In the hand of a robot a short shaft passes the drive from a bevel gear to a spur gear. Each robot has two, which makes 3,000 shafts a year. Distances run along the shaft from the bevel gears' common apex.

Everything on it has a 20 mm bore, in this order:
- bevel gear, 22 to 41.5, bored 0.012 mm under size for a press fit, with a keyway 6 mm wide and 2.8 mm deep
- shim, to 42
- ball bearing, 42 to 54, inner ring tight
- loose spacer, 54 to 77
- ball bearing, 77 to 89, inner ring tight
- spur gear, 89 to 110, with the same bore and keyway

Further needs:
- The whole row must be clamped endwise, and the spur gear must come off for service.
- In front of the bevel gear there is room for 26 mm diameter, back to 18 mm.
- Peak torque is 42 N m, reversing, at 1,800 rpm; tooth forces are 1.9 kN at the bevel gear and 1.4 kN at the spur gear.
- It runs in grease.

One plain diameter suits a row of parts with equal bores. The shaft is 20 mm, 0.012 mm over size for the bearings' inner rings, with a head 25 mm across and 3 mm thick in front of the bevel gear.

It ends at 109.5 mm, half a millimetre inside the spur gear's face. A washer and an M6 screw in the end therefore press on the gear, not on the shaft, and clamp the row against the head. With the screw out, a puller takes the gear off.

Two keyseats, 6 mm wide and 16 mm long, stand in line under the gears. A round-ended key bears on 10 mm of its length: 42 N m / 10 mm = 4.2 kN, over about 10 × 2.5 mm, is 170 MPa. Torsion in the plain shaft is only 27 MPa. Bending is more: the bevel gear's 1.9 kN acts 26 mm in front of the first bearing's middle, and these 49 N m make 62 MPa, which reverses at every turn. Even doubled at the keyseat's end, any heat-treated steel bears that, so the keys decide the steel. 42CrMo4 takes their pressure, also when it reverses.

The shaft is turned and tapped, and then the keyseats are milled.

The model, in build123d:

```python
"""Cross shaft."""

import math
from collections import namedtuple
from build123d import *

PITCH = {3: 0.5, 4: 0.7, 5: 0.8, 6: 1, 8: 1.25, 10: 1.5, 12: 1.75, 16: 2, 24: 3}
TAP_DRILL = {3: 2.5, 4: 3.3, 5: 4.2, 6: 5, 8: 6.8, 10: 8.5, 12: 10.2, 16: 14, 24: 21}
KEYWAY = {20: (6, 2.8), 24: (8, 3.3), 35: (10, 3.3)}  # shaft: width, depth in the hub (DIN 6885)
KEY_HEIGHT, KEY_SEAT = {6: 6, 8: 7, 10: 8}, {6: 3.5, 8: 4, 10: 5}
SNUG = 0.012
LEAD_IN = 0.5
SHIM = 0.5
O_GROOVES = {2.5: (3.4, 2), 1.5: (2.2, 1.15)}  # cord: width, depth; squeezed 20 and 23%
Holes = namedtuple("Holes", "plane spots d depth kind sunk sunk_d", defaults=["drill", 0, 0])  # drill, sink, back sink, tap, through tap, ream, dowel
Seat = namedtuple("Seat", "plane d depth floor", defaults=[0])  # floor: where it ends inward; 0 if the seat is open
Window = namedtuple("Window", "plane w h r depth cored", defaults=[False])
Groove = namedtuple("Groove", "plane d straight cord rise", defaults=[0, 2.5, 0])  # for an O-ring; straight and rise: its straight sides, if it has any
Turned = namedtuple("Turned", "start outside inside", defaults=[()])  # steps of (diameter, z where it ends)
Mitre = namedtuple("Mitre", "module count face toe hub end inside stem", defaults=[()])


def facing(way, x=0, y=0, z=0):
    """The plane through a point that looks along an axis."""
    normal = [int(way[0] + "1") * (axis == way[1]) for axis in "XYZ"]
    return Plane((x, y, z), x_dir=(0, 1, 0) if way[1] == "X" else (1, 0, 0), z_dir=normal)


SIDE_FLOOR = 82
TWIST_SEAT = 42
TWIST_MITRE = Mitre(3, 17, 9, 22, 32, TWIST_SEAT - SHIM, [(20 - SNUG, TWIST_SEAT - SHIM)])
CROSS_SHAFT = Turned(TWIST_MITRE.toe - 3, [(25, TWIST_MITRE.toe), (20 + SNUG, SIDE_FLOOR + 27.5)])
CROSS_KEYS = (32, SIDE_FLOOR + 17.5)


def outline(points):
    """A sketch through corners (u, v), each rounded if it has a third number."""
    with BuildSketch() as shape:
        Polygon(*[p[:2] for p in points], align=None)
        for p in points:
            if len(p) > 2:
                fillet(shape.vertices().sort_by_distance((*p[:2], 0))[0], p[2])
    return shape.sketch


def oblong(w, h, r, u=0, v=0):
    return [(u + a * w / 2, v + b * h / 2, *([r] if r else [])) for a, b in ((-1, -1), (1, -1), (1, 1), (-1, 1))]


def oval(d, straight, rise=0):
    with BuildSketch() as shape:
        RectangleRounded(d + straight, d + rise, d / 2) if rise else SlotCenterToCenter(straight, d) if straight else Circle(d / 2)
    return shape.sketch


def slab(plane, points, start, end, edge=0, mode=Mode.ADD):
    """An outline extruded along the plane's normal, with rounded rims."""
    with BuildPart() as part:
        extrude(outline(points), end - start, dir=(0, 0, 1))
        if edge:
            rims = part.edges().group_by(Axis.Z)
            fillet(rims[0] + rims[-1], edge)
    add(plane.offset(start).location * part.part, mode=mode)


def spin(plane, points, mode=Mode.ADD):
    """An outline (radius, z) revolved about the plane's normal."""
    revolve(plane.location * (Plane.XZ * outline(points)), Axis(plane.origin, plane.z_dir), mode=mode)


def stepped(start, steps, inside=False):
    """The corners (radius, z) along a stepped shaft or bore, with a lead-in on each edge that stands out."""
    points, way = [], 1 if inside else -1
    for k, (d, end) in enumerate(steps):
        for z, other, inward in ((start, k - 1, 1), (end, k + 1, -1)):
            proud = d > 18 * inside and (not 0 <= other < len(steps) or (steps[other][0] - d) * way > 2 * LEAD_IN)
            pair = [(d / 2 + way * LEAD_IN, z), (d / 2, z + inward * LEAD_IN)] if proud else [(d / 2, z)]
            points += [p for p in pair[::inward] if p not in points[-1:]]
        start = end
    return points


def turn(shape, plane=Plane.XY):
    inside = shape.inside or [(0, shape.outside[-1][1])]
    spin(plane, stepped(shape.start, shape.outside) + stepped(shape.start, inside, True)[::-1])


def ream_drill(d):
    return d - (0.2 if d <= 13 else 0.5)


def hole_profile(holes):
    r, z = holes.d / 2, -holes.depth
    mouth = [(holes.sunk_d / 2, 0), (holes.sunk_d / 2, -holes.sunk), (r, -holes.sunk)] if holes.sunk else [(r, 0)]
    if holes.kind in ("tap", "dowel"):
        core, low = (TAP_DRILL[holes.d] / 2, z - 2 * PITCH[holes.d]) if holes.kind == "tap" else (ream_drill(holes.d) / 2, z - 2)
        return [(0, 0), *mouth, (r, z), (core, z), (core, low), (0, low - core * math.tan(math.radians(20)))]
    return [(0, 0), *mouth, (r, z), (0, z)]


def cutter_of(cut):
    """What a seat, a window, a groove or one hole takes away."""
    with BuildPart() as cutter:
        if isinstance(cut, Seat):
            r = cut.d / 2
            spin(cut.plane, [(0, 0), (r + LEAD_IN, 0), (r, -LEAD_IN), (r, -cut.depth), (0, -cut.depth)])
        elif isinstance(cut, Window) and cut.h == 2 * cut.r:
            extrude(cut.plane * oval(cut.h, cut.w - cut.h), cut.depth, dir=-cut.plane.z_dir)
        elif isinstance(cut, Window):
            slab(cut.plane, oblong(cut.w, cut.h, cut.r), -cut.depth, 0)
        elif isinstance(cut, Groove):
            width, depth = O_GROOVES[cut.cord]
            with BuildSketch(cut.plane) as track:
                add(oval(cut.d + width, cut.straight, cut.rise))
                add(oval(cut.d - width, cut.straight, cut.rise), mode=Mode.SUBTRACT)
            extrude(track.sketch, depth, dir=-cut.plane.z_dir)
        else:
            spin(Plane.XY, hole_profile(cut))
    return cutter.part


def machine(*features):
    """Bores seats, mills grooves and drills holes."""
    seats = [cutter_of(cut) for cut in features if isinstance(cut, (Seat, Window, Groove))]
    drills = [(cut, cutter_of(cut)) for cut in features if isinstance(cut, Holes)]
    for cutters in (seats, [cut.plane.location * Pos(*spot) * drill for cut, drill in drills for spot in cut.spots]):
        if cutters:
            add(cutters, mode=Mode.SUBTRACT)


def key_shape(shaft, middle, length, mode, wider=0):
    """A round-ended key, or its seat, on the +x side of a shaft along z."""
    width = KEYWAY[shaft][0]
    with BuildSketch(Plane.YZ.offset(shaft / 2 - KEY_SEAT[width])) as key:
        with Locations((0, middle)):
            SlotOverall(length, width + wider, rotation=90)
    extrude(key.sketch, KEY_HEIGHT[width], mode=mode)


def end_thread(z):
    return Holes(facing("+Z", z=z), [(0, 0)], 6, 16, "tap")


with BuildPart() as shaft:
    turn(CROSS_SHAFT)
    for middle in CROSS_KEYS:
        key_shape(20, middle, 16, Mode.SUBTRACT)
    machine(end_thread(CROSS_SHAFT.outside[-1][1]))

result = shaft.part
```
